We need the deck of a hexacopter's body, 200 a year. Two battery packs, 50 N together, are strapped to it. Datum: body centre, x along arm 1.

Below it, with M3 threads, are six arm mounts at 60° (radius 192, 18 either side of the arm's axis, 43 mm wide, reaching radius 197), six spacers at radius 161 midway between arms, and eight at (±76, ±15.5) and (±23, ±76). A 2.5 mm key must reach screws at radius 182, also 18 either side. A mast takes one M3 screw at (0, 145).

A 120 × 128 mm hatch with 2 mm corners, on its own supports, lies flush at the centre. Battery plugs, 10 × 21 mm, enter at (±15, −133). Straps 20 × 1.2 mm pass at (±104, ±40), running along x. Six 1.5 mm walls at radius 166, midway between arms, have two 29 mm tabs each, centred 32 from their middle.

Each arm's thrust pushes about 560 N in the plate's plane.

Most of the load lies in the plane of this plate, and the batteries add only 50 N over many supports, so 2 mm phenolic laminate is enough. At each arm mount two screws share 560 N, which is 280 N on 3 × 2 mm of sheet, or 47 MPa in bearing. The laminate also insulates round the battery plugs.

It is routed in one setting. The hexagon is 340 mm across the flats, with lobes to radius 200 that cover the arm mounts. The hatch opening is 122 × 130 mm, which leaves a 1 mm seam all round. The nearest supports stand 11 and 15 mm from its edge, so the rim is held close to the cut.

The plug windows are 11 × 22 mm with 19 mm of sheet between them. Strap slots are 24 × 2 mm. The holes over the inner arm screws are 3.2 mm like all the rest, and let the key through with the deck on.

CAD program (CadQuery, mm):

```python
"""Top plate."""

from math import cos, radians, sin
import cadquery as cq

ARMS = 6
PITCH = 360 / ARMS
M3_CLEAR = 3.2
PLATE_T = 2
FLAT_R, LOBE_R = 170, 200
LOBE_TIP_W, LOBE_ROOT_W, PLATE_CORNER = 41, 60, 2
WALL_R = 166
WALL_T = 1.5
TAB_AT = 32
TAB_L = 29
TAB_PLAY = 0.2
HATCH_W, HATCH_L, HATCH_SEAM = 120, 128, 1
WINDOW_X, WINDOW_Y, WINDOW_W, WINDOW_L = 15, -133, 11, 22  # each passes an XT90 plug
MAST_HOLE_Y = 145
STRAP_Y = 40
STRAP_OUT_X = 104
STRAP_SLOT_W = 2
STRAP_SLOT_L = 24
RIM_STANDOFF_R = 161
DECK_STANDOFFS = ((76, 15.5), (23, 76))
CLAMP_R = 177
CLAMP_SCREW_X, CLAMP_SCREW_Z = 18, (5, 15)
SIDES = (1, -1)


def quartered(x, y):
    return [(x, y), (-x, y), (-x, -y), (x, -y)]


def turned(angle, x, y):
    c, s = cos(radians(angle)), sin(radians(angle))
    return (x * c - y * s, x * s + y * c)


ARM_ANGLES = [k * PITCH for k in range(ARMS)]
WALL_ANGLES = [a + PITCH / 2 for a in ARM_ANGLES]
RIM_POINTS = [turned(a, RIM_STANDOFF_R, 0) for a in WALL_ANGLES]
DECK_POINTS = [p for spot in DECK_STANDOFFS for p in quartered(*spot)]
CAP_POINTS, CLAMP_POINTS = ([turned(a, CLAMP_R + z, side * CLAMP_SCREW_X) for a in ARM_ANGLES for side in SIDES] for z in CLAMP_SCREW_Z)


def plate_blank():
    """The hexagon with its six lobes and the slots for the walls' tabs."""
    root = (FLAT_R - LOBE_ROOT_W / 2 * sin(radians(PITCH / 2))) / cos(radians(PITCH / 2))
    lobe = [(root, -LOBE_ROOT_W / 2), (LOBE_R, -LOBE_TIP_W / 2), (LOBE_R, LOBE_TIP_W / 2), (root, LOBE_ROOT_W / 2)]
    blank = (
        cq.Workplane("XY")
        .polyline([turned(a, *p) for a in ARM_ANGLES for p in lobe])
        .close()
        .extrude(PLATE_T)
        .edges("|Z")
        .fillet(PLATE_CORNER)
    )
    tabs = (
        cq.Workplane("XY")
        .pushPoints([(WALL_R, TAB_AT), (WALL_R, -TAB_AT)])
        .slot2D(TAB_L + WALL_T + 2 * TAB_PLAY, WALL_T + TAB_PLAY, 90)
        .extrude(PLATE_T)
    )
    for a in WALL_ANGLES:
        blank = blank.cut(tabs.rotate((0, 0, 0), (0, 0, 1), a))
    return blank


TOP_HOLES = RIM_POINTS + DECK_POINTS + CLAMP_POINTS + CAP_POINTS + [(0, MAST_HOLE_Y)]

hatch = (
    cq.Workplane("XY")
    .rect(HATCH_W + 2 * HATCH_SEAM, HATCH_L + 2 * HATCH_SEAM)
    .extrude(PLATE_T)
    .edges("|Z")
    .fillet(PLATE_CORNER + HATCH_SEAM)
)
windows = (
    cq.Workplane("XY")
    .pushPoints([(side * WINDOW_X, WINDOW_Y) for side in SIDES])
    .rect(WINDOW_W, WINDOW_L)
    .extrude(PLATE_T)
    .edges("|Z")
    .fillet(1)
)

plate = (
    plate_blank()
    .cut(hatch)
    .cut(windows)
    .faces(">Z")
    .workplane(origin=(0, 0, 0))
    .pushPoints(quartered(STRAP_OUT_X, STRAP_Y))
    .slot2D(STRAP_SLOT_L, STRAP_SLOT_W, 90)
    .cutThruAll()
    .faces(">Z")
    .workplane(origin=(0, 0, 0))
    .pushPoints(TOP_HOLES)  # those over the inner arm screws let a key through
    .hole(M3_CLEAR)
)

result = plate
```
